A stainless rod of 12.7 mm, driven and guided at its foot by a cylinder, moves four hold-downs up and down beside a magazine rack, 40 mm at 100 mm/s, and its upper part needs steadying from the rack's side wall. The rod stands upright with its axis 27 mm from the wall's outer face; 570 mm above the deck the 1.9 mm wall has two 4.5 mm holes, 20 mm to either side of the rod. The hold-downs sweep everything below 545 mm and above 670 mm, and their offset load pushes the rod sideways with about 26 N; swarf and coolant get there, nobody will oil it, and 200 are made a year.

The rod runs unoiled, so the guide itself must be the bearing. Acetal slides dry on stainless steel and takes a thread, and one sawn block does both jobs.

The block is 90 × 44.45 mm and 9.5 mm thick, well inside the free height between the hold-downs. Its hole is 13.0 mm, which leaves the rod 0.3 mm of play; the cylinder below guides it too, and a close fit would make the two fight. Pressure is 26/(12.7·9.5) = 0.2 MPa, so wear is slight.

The hole lies 27 mm from the edge on the wall, and 11 mm of material remains beyond it. Two M4 threads go 10 mm into that edge, 40 mm apart. Screws from inside the rack draw the block flat against the sheet, so it needs no bracket.

CAD program (build123d, mm):

```python
"""Rod guide. The origin is the middle of its underside, which lies 565 mm above the deck; z points up, and the edge at +y lies on the rack's wall."""

from typing import NamedTuple
from build123d import *

PLATE = 6.35
PITCH = {2.5: 0.45, 3: 0.5, 4: 0.7, 5: 0.8, 6: 1, 8: 1.25, 16: 1.5, 22: 1.5, 25: 1.5}
CLEARANCE = {2.5: 2.9, 3: 3.4, 4: 4.5, 5: 5.5, 6: 6.6, 8: 9}
SUNK = 0.4  # countersunk heads lie this far under the surface
DOWN = (0, 0, -1)
AHEAD = (1, 0, 0)
RIGHT = (0, -1, 0)
BATTERY_STOP = (72, 25.4, 34.925)
BATTERY_STOP_PITCH = 52
RACK_W = 310
TIER = 183
TIERS = 4
UPRIGHT = 12.7
UPRIGHT_H = 560
GATE_Y = -182
GATE_D = 12.7
HOLDER_LEN = 112
HOLDER_W = 22.225
HOLDER_T = 9.525
HOLDER_TAIL = 16
GUIDE_LEN, GUIDE_W, GUIDE_T, GUIDE_Z, GUIDE_PITCH = 90, 44.45, 9.525, 565, 40
RISER_LEN = 130
RISER_W = 50.8
RISER_T = 22.225
PUSHER_PITCH = (100, 32)
NEST_LEN = 244
NEST_W = 76.2
NEST_PITCH = 70


class Bore(NamedTuple):
    """A hole from a point on the surface. m: the thread's size; sink: the countersink's diameter."""
    at: tuple
    along: tuple
    d: float
    depth: float
    through: bool = True
    m: float = 0
    sink: float = 0
    reamed: bool = False


def clear(at, along, m, depth, sunk=False):
    return Bore(tuple(at), tuple(along), CLEARANCE[m], depth, sink=2.24 * m + 2 * SUNK if sunk else 0)


def tapped(at, along, m, depth, through=False):
    return Bore(tuple(at), tuple(along), m, depth, through, m)


def tap_drill(m):
    return round(m - PITCH[m] + 0.001, 2 if m < 3 else 1)


def drill_depth(hole):
    """The depth of the full diameter of a blind hole."""
    return hole.depth + (3 * PITCH[hole.m] if hole.m else 1 if hole.reamed else 0)


def grid_of(pitch, at=(0, 0)):
    return [(at[0] + i * pitch[0] / 2, at[1] + k * pitch[1] / 2) for i in (-1, 1) for k in (-1, 1)]


class Blend(float):
    """The radius of a rounded corner of a profile."""


def broken(profile):
    """A profile of (r, z) corners in which a third number is a chamfer, unless it is a Blend."""
    points = []
    for before, corner, after in zip(profile[-1:] + profile[:-1], profile, profile[1:] + profile[:1]):
        here = Vector(*corner[:2])
        points += [tuple(here + (Vector(*other[:2]) - here).normalized() * corner[2])[:2] for other in (before, after)] if len(corner) > 2 and not isinstance(corner[2], Blend) else [corner]
    return points


def turn(profile, mode=Mode.ADD, at=Location()):
    """Revolves an (r, z) profile about the z axis of a place."""
    plane = Plane(at * Plane.XZ.location)
    with BuildSketch(plane) as section:
        Polygon(*(corner[:2] for corner in broken(profile)), align=None)
        for r, z, radius in (corner for corner in broken(profile) if len(corner) > 2):
            fillet(section.vertices().sort_by_distance((r, z, 0))[0], radius)
    return revolve(section.sketch, Axis(plane.origin, plane.y_dir), mode=mode)


def block(x, y, z, mode=Mode.ADD, radius=0):
    """A box between pairs of limits, with its upright edges rounded."""
    with BuildSketch(Plane.XY.offset(min(z))) as section:
        with Locations((sum(x) / 2, sum(y) / 2)):
            size = abs(x[1] - x[0]), abs(y[1] - y[0])
            RectangleRounded(*size, radius) if radius else Rectangle(*size)
    return extrude(section.sketch, abs(z[1] - z[0]), mode=mode)


def about(middle, size):
    return middle - size / 2, middle + size / 2


def drill(holes):
    """Cuts holes: threads plain at their major diameter, blind ones down to the drill's point."""
    cutters = []
    for h in holes:
        r, lead = h.d / 2, 0.6
        mouth = [(0, -lead), (h.sink / 2, -lead), (h.sink / 2, 0), (r, h.sink / 2 - r)] if h.sink else [(0, -lead), (r, -lead)]
        core, deep = tap_drill(h.m) / 2 if h.m else r, drill_depth(h)
        end = [(r, h.depth + lead), (0, h.depth + lead)] if h.through else [*([(r, h.depth), (core, h.depth)] if h.m else []), (core, deep), (0, deep + 0.6 * core)]
        cutters.append(turn(mouth + end, Mode.PRIVATE, Plane(h.at, z_dir=h.along).location))
    add(cutters, mode=Mode.SUBTRACT)


BATTERY_STOP_SCREWS = [(x, 0) for x in about(0, BATTERY_STOP_PITCH)]
NEST_SCREWS = [(side * NEST_PITCH / 2, 0) for side in (-1, 1)]
SHELVES_Z = [TIER * k for k in range(TIERS)]
GUIDE_SCREWS = [(side * GUIDE_PITCH / 2, GUIDE_Z + GUIDE_T / 2) for side in (-1, 1)]


def bar(length, width, thickness, holes):
    """Sawn from flat or square bar that lies along x."""
    with BuildPart() as part:
        block(about(0, length), about(0, width), (0, thickness))
        drill(holes)
    return part.part


HOLDER_EYE = HOLDER_TAIL - HOLDER_LEN / 2
BARS = {"Upright": (UPRIGHT_H, UPRIGHT, UPRIGHT, [clear((z + PLATE / 2 - UPRIGHT_H / 2, 0, UPRIGHT), DOWN, 3, UPRIGHT) for z in SHELVES_Z]),
        "Hold-down": (HOLDER_LEN, HOLDER_W, HOLDER_T, [tapped((-HOLDER_LEN / 2, 0, HOLDER_T / 2), AHEAD, 4, HOLDER_TAIL - GATE_D / 2, through=True), Bore((HOLDER_EYE, 0, HOLDER_T), DOWN, GATE_D + 0.1, HOLDER_T)]),
        "Rod guide": (GUIDE_LEN, GUIDE_W, GUIDE_T, [Bore((0, GATE_Y + RACK_W / 2 + GUIDE_W / 2, GUIDE_T), DOWN, GATE_D + 0.3, GUIDE_T), *(tapped((x, GUIDE_W / 2, GUIDE_T / 2), RIGHT, 4, 10) for x, z in GUIDE_SCREWS)]),
        "Battery stop": (*BATTERY_STOP, [clear((x, y, BATTERY_STOP[2]), DOWN, 5, BATTERY_STOP[2], sunk=True) for x, y in BATTERY_STOP_SCREWS]),
        "Riser": (RISER_LEN, RISER_W, RISER_T, [clear((x, y, RISER_T), DOWN, 4, RISER_T) for x, y in grid_of(PUSHER_PITCH)]),
        "Nest": (NEST_LEN, NEST_W, RISER_T, [clear((x, y, RISER_T), DOWN, 5, RISER_T) for x, y in NEST_SCREWS])}

result = bar(*BARS['Rod guide'])
```
